- Base plate of a robot hanging on a power line; outdoors; 12 a year. Keep it light.
- Datum: line's middle plane, x along it. Lists combine. Rails limit y to ±264.
- Cross members underneath, M5: x:−380,−15,250 y:−245,−55,245.
- Equipment on top, M5: (−356,−172), (118,−232); x:−306,−58 y:−183.5; x:356,384 y:68.
- M4: x:277,384 y:−243,−147; x:420 y:±110,±245; x:−248,−232 y:123; x:−405,−295 y:174,250; x:220,276 y:−58; (70,96), (−345,−78).
- Screwed from below, M4: x:−486,−462 y:−215 (camera, 44×36); x:160,200 y:−228; x:−220,−130 y:236. M5: x:−261,−91 y:−75,−5; x:104,160 y:87,143; x:220,280 y:78 (adjustable). M6: x:−410,−350 y:30,50; rods x:−297,−48 y:65.
- Lead screw (−145,65): 1,400 N down if its drive stalls; four M4 on 46 mm circle; 16 mm washer passes.
- Sumps pass through: 204×32 at (−176,−40), 64×32 at (132,115).
- 8 mm screw heads: x:−333 y:−246,−196,−171,−121; x:−376 y:−146,−122; x:−49,20 y:−248,−224.

Most of the equipment bolts to this plate, so I want one flat piece that also serves as the nut for much of it. It is 6 mm 6061-T6, laser cut, with the small holes drilled and tapped afterwards. Six millimetres give M5 more than seven turns of thread.

The lead screw's 1,400 N falls between cross members 365 mm apart. The moment is 1,400 × 235 × 130 / 365 = 117 N m. A solid width of 200 mm carries that at 117,000 / 1,200 = 98 MPa.

Seven windows with 10 mm corners take out metal where nothing is fixed. Two more openings clear the sumps by 2 mm on each side. The screw heads sit in 11 mm holes, so the box above lies flat. The adjustable bar gets 8 mm holes for its M5 screws, and the rod screws are countersunk, which centres the rods. A tongue at the front edge carries the camera, so the rest of the plate can end at x = −430.

The part in CadQuery (millimetres):

```python
"""Floor. Carries the box, the tanks, the bottle and the feet of all guide rods"""

import math
import cadquery as cq

FRAME_X = (-380, -15, 250)
CROSS_HOLES = (-245, -55, 110, 245)
PLATE = 6
FLOOR_FROM, FLOOR_TO, FLOOR_Y = -430, 436, 262
FLOOR_WINDOWS = ((-285, -80, -238, -128), (35, 105, -245, -120), (135, 225, -205, -90), (290, 372, -248, -135), (295, 405, -120, 15), (15, 205, -75, 40), (285, 405, 108, 200))  # placed so that the robot hangs level
WHEEL_X = (-355, 10)
TOW_Y = 40
TOW_HOLES = (60, 20)
CLAMP_Y = 65
SCREW_X = -145
ROD_INSET = 58
ROD_X = (WHEEL_X[0] + ROD_INSET, WHEEL_X[1] - ROD_INSET)
LIFT_W = 36
FOOT_BORE = 28
FOOT_HOLES = 46
SWITCH_X = -240
SWITCH_BACK = 18
SWITCH_W = 32
SWITCH_HOLES = 22
HEAD_X = 180
CUP_FROM = 31
CUP_TO = 105
CUP_W = 80
CUP_FLANGE = 26
HEAD_ROD_X = (25, 115)
HEAD_ROD_Y = 78
BAR_HOLES = 60
BAR_SET = 8
HEAD_SCREW_X = sum(HEAD_ROD_X) / 2
CASE_NEAR = -262
CASE_FAR = -105
CASE_Y = (CASE_NEAR + CASE_FAR) / 2
CASE_SCREWS = ((-356, -172), (118, -232))
OUTER_STUD = (-345, 70)
BATTERY_X, BATTERY = -182, (220, 130, 112)
HOLD_SCREWS = [(BATTERY_X + side * (BATTERY[0] / 2 + 14), CASE_Y) for side in (-1, 1)]
SERVO_AT = ((-333, -221), (-333, -146))
CONTACTOR_AT, FUSE_AT, CHARGE_FUSE_AT = (-376, -134), (-49, -236), (20, -236)
UNIT_SCREWS = [*((x, y + d) for x, y in SERVO_AT for d in (-25, 25)), *((x, y + d) for x, y in (CONTACTOR_AT, FUSE_AT, CHARGE_FUSE_AT) for d in (-12, 12))]
PANEL_X = 180
PANEL_Y = -250
PANEL_SCREWS = [(PANEL_X + d, PANEL_Y + 22) for d in (-20, 20)]
BOTTLE_Y = -195
CRADLE_SCREWS = [(x, BOTTLE_Y + d) for x in (277, 384) for d in (-48, 48)]
FLAT_TANK_AT, FLAT_TANK, TALL_TANK_AT, TALL_TANK = (-176, -40), (232, 124, 99), (132, 115), (92, 106, 296)
FLAT_TANK_HOLES = (170, 70)
TALL_TANK_HOLES = (56, 56)
SUMP_W = 32
SUMP_END = 14
COMPRESSOR_AT, COMPRESSOR_HOLES = (-350, 212), (110, 76)
COMPUTER_AT = (-175, 236)
COMPUTER_HOLES = 90
SERVICE_Y = 30
SERVICE_SCREWS = [(x, SERVICE_Y + 38) for x in (356, 384)]
CAMERA = 36
CAMERA_L = 44
CAMERA_HOLES = 24
FRONT_CAMERA_AT = (-474, -215)
APRON_SCREWS = [(420, y) for y in (-245, -110, 110, 245)]
CLEAR = {3: 3.4, 4: 4.5, 5: 5.5, 6: 6.6, 10: 10.5}


def square(x, y, dx, dy):
    """The corners of a hole pattern about x, y."""
    return [(x + i * dx / 2, y + j * dy / 2) for i in (-1, 1) for j in (-1, 1)]


def circle(x, y, d, count, start=45):
    return [(x + d / 2 * math.cos(a), y + d / 2 * math.sin(a)) for a in (math.radians(start + k * 360 / count) for k in range(count))]


def bore(plate, d, points):
    """Holes through the plate, from its top face."""
    return plate.faces(">Z").workplane(origin=(0, 0, 0)).pushPoints(points).hole(d)


def sink(plate, d, points):
    """Clearance holes with countersinks for ISO 10642 heads, from the underside."""
    below = [(x, -y) for x, y in points]  # y is reversed when seen from below
    return plate.faces("<Z").workplane(origin=(0, 0, 0)).pushPoints(below).cskHole(CLEAR[d], 2 * 1.12 * d, 90)


def slab(x0, x1, y0, y1, r):
    """A piece as thick as the plate, with rounded corners."""
    return (
        cq.Workplane("XY")
        .moveTo((x0 + x1) / 2, (y0 + y1) / 2)
        .rect(x1 - x0, y1 - y0)
        .extrude(PLATE)
        .edges("|Z")
        .fillet(r)
    )


FLOOR_SCREWS = [(x, y) for x in FRAME_X for y in (CROSS_HOLES[0], CROSS_HOLES[1], CROSS_HOLES[3])]
CLAMP_RODS = [(x, CLAMP_Y) for x in ROD_X]
FOOT_SCREWS = circle(SCREW_X, CLAMP_Y, FOOT_HOLES, 4)
TANK_SCREWS = square(*FLAT_TANK_AT, *FLAT_TANK_HOLES) + square(*TALL_TANK_AT, *TALL_TANK_HOLES)
COMPRESSOR_SCREWS = square(*COMPRESSOR_AT, *COMPRESSOR_HOLES)
SWITCH_Y = CLAMP_Y + LIFT_W / 2 + SWITCH_BACK
SWITCH_SCREWS = [(SWITCH_X + side * SWITCH_W / 4, SWITCH_Y + SWITCH_HOLES) for side in (-1, 1)]
COMPUTER_SCREWS = [(COMPUTER_AT[0] + side * COMPUTER_HOLES / 2, COMPUTER_AT[1]) for side in (-1, 1)]
BAR_SCREWS = [(HEAD_X + HEAD_SCREW_X + side * BAR_HOLES / 2, HEAD_ROD_Y) for side in (-1, 1)]
CUP_SCREWS = [(HEAD_X + x, 8 - CUP_W / 2 - CUP_FLANGE) for x in (CUP_FROM + 9, CUP_TO - 9)]
TOW_SCREWS = square(FRAME_X[0], TOW_Y, *TOW_HOLES)
FRONT_CAMERA_SCREWS = [(FRONT_CAMERA_AT[0] + d, FRONT_CAMERA_AT[1]) for d in (-CAMERA_HOLES / 2, CAMERA_HOLES / 2)]
BOND_SCREW, CASE_BOND_SCREW = (70, 96), (OUTER_STUD[0], -78)

x, y = FRONT_CAMERA_AT

# plate with the tab for the front camera, rounded where the two meet
floor = (
    slab(FLOOR_FROM, FLOOR_TO, -FLOOR_Y, FLOOR_Y, 10)
    .union(slab(x - CAMERA_L / 2, FLOOR_FROM + 20, y - CAMERA / 2, y + CAMERA / 2, 6))
    .edges(cq.selectors.BoxSelector((FLOOR_FROM - 1, y - CAMERA / 2 - 1, 1), (FLOOR_FROM + 1, y + CAMERA / 2 + 1, PLATE - 1)))
    .fillet(8)
)

for sides in FLOOR_WINDOWS:
    floor = floor.cut(slab(*sides, 10))
for (u, v), size in ((FLAT_TANK_AT, FLAT_TANK), (TALL_TANK_AT, TALL_TANK)):
    du, dv = size[0] / 2 - SUMP_END + 2, SUMP_W / 2 + 2
    floor = floor.cut(slab(u - du, u + du, v - dv, v + dv, 5))

floor = bore(floor, 5, [*FLOOR_SCREWS, *CASE_SCREWS, *HOLD_SCREWS, *SERVICE_SCREWS])
floor = bore(floor, 4, [*CRADLE_SCREWS, *APRON_SCREWS, *SWITCH_SCREWS, *COMPRESSOR_SCREWS, *CUP_SCREWS, BOND_SCREW, CASE_BOND_SCREW])
floor = bore(floor, CLEAR[5], TANK_SCREWS)
floor = bore(floor, CLEAR[6], TOW_SCREWS)
floor = bore(floor, CLEAR[4], FRONT_CAMERA_SCREWS + PANEL_SCREWS + FOOT_SCREWS + COMPUTER_SCREWS)
floor = bore(floor, 2 * (BAR_SET / 2), BAR_SCREWS)
floor = bore(floor, FOOT_BORE, [(SCREW_X, CLAMP_Y)])
floor = bore(floor, 11, UNIT_SCREWS)  # room for the screw heads under the box
floor = sink(floor, 6, CLAMP_RODS)

result = floor
```
